In a dog's harness, this part links the webbing to a plastic ring that tows the wheelchair. The ring has a foot that slides in from the front: two round beads of 4.8 mm diameter, 24 mm apart, joined by a 2.6 mm thick web and 12 mm deep in this part. Screws of 2.2 mm enter the beads' ends from behind. Webbing of 15 × 1 mm runs between the foot's web and this part, and loops round its rear end. On the other side a rail of 18 × 9 mm with round edges passes, its axis 6.3 mm from the plane of the beads. The dog pulls forward with up to 55 N, so the webbing presses on the rear end and the beads must follow. It gets wet and is washed; 20,000 are needed a year.

Everything slides in along one direction, so the part is injection moulded along that direction in acetal, which takes up little water and lets the beads slide.

Two barrels of 8 mm diameter hold the beads in 5.2 mm bores. A 3 mm slot through their inner sides admits the foot's web. The barrels leave 16 mm between them, room for the 15 mm webbing. A plate of 25 × 2.5 mm joins them, set back 1 mm from the slot so that the webbing passes in between.

The bores are 12 mm deep and end in a 2 mm floor, which makes the part 14 mm long. When the dog pulls, the floor pushes on the beads' ends, so the tow load doesn't hang on the screws. They pass through 2.4 mm holes in the floor and only stop the foot from sliding out. Apart from these short holes, the faces along the pull have 0.6° of draft.

The model, in FreeCAD:

```python
"""Clip base."""

import math

import FreeCAD as App
import Part
from FreeCAD import Vector

INNER_W = 9
PLAY = 0.4
WEB_T = 1
BAR_D = 2.5
RING_WALL = 3
RING_PLAY = 0.6
BEAD_D, BEAD_PITCH, BARREL_D, BASE_L, BASE_FLOOR = 4.8, 24, 8, 14, 2
FOOT_OUT = -(INNER_W + RING_PLAY + RING_WALL) / 2
BASE_OUT = FOOT_OUT - RING_WALL / 2 - WEB_T - BAR_D / 2
SLOPE = math.tan(math.radians(0.6))
INWARD = Vector(-1, 0, 0)
BEAD_YS = (-BEAD_PITCH / 2, BEAD_PITCH / 2)


def bar_section(depth):
    # The corner centres stay put, the corner radius shrinks with the draft
    radius = 0.8 - depth * SLOPE
    y = (BEAD_PITCH + 1) / 2 - 0.8
    z = BAR_D / 2 - 0.8
    arcs = []
    for cy, cz, start in ((y, z, 0), (-y, z, 90), (-y, -z, 180), (y, -z, 270)):
        points = []
        for angle in (start, start + 45, start + 90):
            a = math.radians(angle)
            points.append(
                Vector(
                    -depth,
                    cy + radius * math.cos(a),
                    BASE_OUT + cz + radius * math.sin(a),
                )
            )
        arcs.append(points)
    edges = []
    for i, points in enumerate(arcs):
        edges.append(Part.Arc(*points).toShape())
        edges.append(Part.LineSegment(points[2], arcs[(i + 1) % 4][0]).toShape())
    return Part.Wire(edges)


def clip_base_body():
    bar = Part.makeLoft([bar_section(0), bar_section(BASE_L)], True, True)
    barrels = [
        Part.makeCone(
            BARREL_D / 2,
            BARREL_D / 2 - BASE_L * SLOPE,
            BASE_L,
            Vector(0, y, FOOT_OUT),
            INWARD,
        )
        for y in BEAD_YS
    ]
    return bar.multiFuse(barrels).removeSplitter()


# Lies in a webbing pocket; the tow ring's beads slide into its two barrels
depth = BASE_L - BASE_FLOOR
half_mouth = RING_WALL / 2
half_floor = half_mouth - depth * SLOPE
slot = Part.Face(
    Part.makePolygon(
        [
            Vector(0, -BEAD_PITCH / 2, FOOT_OUT - half_mouth),
            Vector(0, -BEAD_PITCH / 2, FOOT_OUT + half_mouth),
            Vector(-depth, -BEAD_PITCH / 2, FOOT_OUT + half_floor),
            Vector(-depth, -BEAD_PITCH / 2, FOOT_OUT - half_floor),
            Vector(0, -BEAD_PITCH / 2, FOOT_OUT - half_mouth),
        ]
    )
).extrude(Vector(0, BEAD_PITCH, 0))

base = clip_base_body().cut(slot)
for y in BEAD_YS:
    centre = Vector(0, y, FOOT_OUT)
    bore_r = (BEAD_D + PLAY) / 2
    base = base.cut(
        Part.makeCone(bore_r, bore_r - depth * SLOPE, depth, centre, INWARD)
    )
    base = base.cut(Part.makeCylinder(1.2, BASE_L, centre, INWARD))

result = base.removeSplitter()
Part.show(result)
```
